Background: in a vehicle's lift, two rods pass the motor's force to the levers. Each rod end swings on a pin that can be held from one side only. One pin must suit all four places. The datum is the face of the plate that it stands on.
- Plate: a 20 mm pocket, 3 mm deep (3.4 mm at one place), with an M12 thread through its middle.
- Three places: a rod eye with a 20 mm lined bush, 17 mm wide over its flange, which must swing freely.
- Fourth place: a bearing's inner ring, 20 mm bore and 16 mm wide, on a 1.5 mm shim. It must be clamped.
- One pin's outer end is sensed by a proximity switch 26.5 mm from the plate; its range is 4 mm.
- Force: up to 7.4 kN across the pin, about 9.5 mm from the plate.
- Make 1,200 a year.

One length settles both uses. The underside of the head is 17.5 mm from the plate: that leaves a 17 mm rod eye 0.5 mm of play, and it equals the 16 mm ring plus its 1.5 mm shim. In the deeper pocket the pin stays off the floor, so its screw clamps the ring.

The pin is hollow for an M12 countersunk screw, which pulls it into the pocket. The shank is 19.96 mm outside and 13 mm inside. Bending gives 7.4 kN x 9.5 mm / 640 mm³ = 110 MPa, which is low for this steel.

I turn it from 16MnCr5 with grinding stock, case harden it and grind it, since the lined bush needs a hard, smooth journal. A grinding wheel can't cut a sharp corner between shank and head: it would leave a radius there, which can hold the bearing's ring off the head. So the shank has a relief groove right under the head, 2 mm wide and 0.3 mm deep below the ground size. The lined bush reaches over the groove's edge, which therefore slopes at 45° to spare the lining. The 32 mm head keeps the rod on. It is 7 mm thick, so its end is 24.5 mm out, 2 mm from the switch.

The part in build123d (millimetres):

```python
"""Drive pin. Hollow, for the rods that carry the whole load: its screw clamps it into its pocket, and its head keeps the rod on. The plate's face lies at z = 0."""

from build123d import *

PLATE = 15.5  # arms, seats and rods are faced to this, so that their end play doesn't hang on the rolling mill
LEAD_IN = 0.5  # chamfer on bores and shaft ends
CLEAR = {3: 3.4, 4: 4.5, 5: 5.5, 6: 6.6, 8: 9, 10: 11, 12: 13}
SUNK_HEAD = 2.24  # ISO 10642, times the thread
PIN_D = 20
RUN = 0.04
END_PLAY = 0.2
BUSH_FLANGE = 1.5
STEP = PLATE + BUSH_FLANGE + END_PLAY  # from one plate of a pivot to the next
PIN_SINK, PIN_HEAD, PIN_THREAD = 3, (32, 7), 12  # the drive pins stand in pockets, each under one screw
PIN_RELIEF = (2, 0.3)  # width and depth of the groove under the head, where the grinding wheel runs out


def countersink(places, thread, depth):
    with Locations(*places):
        CounterSinkHole(CLEAR[thread] / 2, SUNK_HEAD * thread / 2, depth, 90)


def turned(points):
    """Revolves a half section of (radius, z) about z."""
    with BuildSketch(Plane.XZ) as section:
        Polygon(*points, align=None)
    revolve(section.sketch, Axis.Z)


PIN_RUN = STEP + END_PLAY
PIN_NECK = PIN_RUN + END_PLAY / 2
PIN_TOP = PIN_NECK + PIN_HEAD[1]

run, head, (width, depth) = (PIN_D - RUN) / 2, PIN_HEAD[0] / 2, PIN_RELIEF
with BuildPart() as pin:
    turned([(0, -PIN_SINK), (run - LEAD_IN, -PIN_SINK), (run, LEAD_IN - PIN_SINK),
            (run, PIN_NECK - width), (run - depth, PIN_NECK - width + depth), (run - depth, PIN_NECK),  # its edge slopes, since the bush reaches over it
            (head, PIN_NECK), (head, PIN_TOP), (0, PIN_TOP)])
    countersink([(0, 0, PIN_TOP)], PIN_THREAD, PIN_TOP + PIN_SINK)

result = pin.part
```
